A guitar string of 0.23 to 1.07 mm winds on this post and pulls sideways with up to 72 N, about 19 mm above the back of the head. From that back face, the post passes a 1.5 mm steel base with a 4.6 mm hole just below, and a bushing of 6.1 mm bore that ends 15.3 mm above. Below the base, a brass worm wheel with a 4 mm bore, 6 mm long, must be fast on it and pass 200 N mm. The string's cut end should be out of the way of fingers; 18,000 posts are needed a year.

The post is turned from free-cutting brass, then slotted and chromed.

The 6 mm shaft runs in the bushing. It steps down to a 4.5 mm journal 1.6 mm long, so the shoulder and the wheel trap the 1.5 mm base with 0.1 mm of play. The foot is knurled to 4.06 mm and pressed into the wheel.

Near the top a 5 mm waist gathers the windings 18 to 20.5 mm above the head's back. The string pulls 4 mm above the bushing: 72 × 4 = 290 N mm, or about 24 MPa in a 5 mm section.

A 2 mm hole, 8 mm deep, runs down the centre, and a slot 1.5 mm wide crosses it. The string's end stays down the hole and the string leaves through the slot, so no sharp end sticks out, and the thickest string still fits.

The part in FreeCAD (millimetres):

```python
"""Tuner post. The string's end stays down the centre hole and the string leaves through the slot; the foot is knurled for the wheel."""

import FreeCAD as App
import Part
from FreeCAD import Vector

WORM_Z = -5.6
WHEEL_W = 4
WHEEL_BORE = 4
POST_D, POST_TOP, POST_WAIST, POST_SLOT, POST_SLOT_DEPTH, POST_HOLE, POST_HOLE_DEPTH, JOURNAL_D = 6, 24, 5, 1.5, 4.5, 2, 8, 4.5
BASE_T = 1.5
KNURL = 0.06


def turned(*points):
    """A round piece from its half section, as (radius, z)."""
    outline = [Vector(x, 0, z) for x, z in points]
    section = Part.Face(Part.makePolygon(outline + outline[:1]))
    return section.revolve(Vector(0, 0, 0), Vector(0, 0, 1), 360)


WHEEL_Z0 = WORM_Z - WHEEL_W / 2
HUB_Z = -BASE_T - 0.1

r, waist, grip = POST_D / 2, POST_WAIST / 2, (WHEEL_BORE + KNURL) / 2
post = turned(
    (0, WHEEL_Z0), (grip - 0.4, WHEEL_Z0), (grip, WHEEL_Z0 + 0.4), (grip, HUB_Z), (JOURNAL_D / 2, HUB_Z), (JOURNAL_D / 2, 0), (r, 0),
    (r, POST_TOP - 7.5), (waist, POST_TOP - 6), (waist, POST_TOP - 3.5), (r, POST_TOP - 2), (r, POST_TOP - 0.6), (r - 0.6, POST_TOP), (0, POST_TOP))
hole = Part.makeCylinder(POST_HOLE / 2, POST_HOLE_DEPTH, Vector(0, 0, POST_TOP - POST_HOLE_DEPTH))
slot = Part.makeBox(POST_D + 1, POST_SLOT, POST_SLOT_DEPTH,
                    Vector(-(POST_D + 1) / 2, -POST_SLOT / 2, POST_TOP - POST_SLOT_DEPTH))
post = post.cut(hole).cut(slot)

result = post
Part.show(result)
```
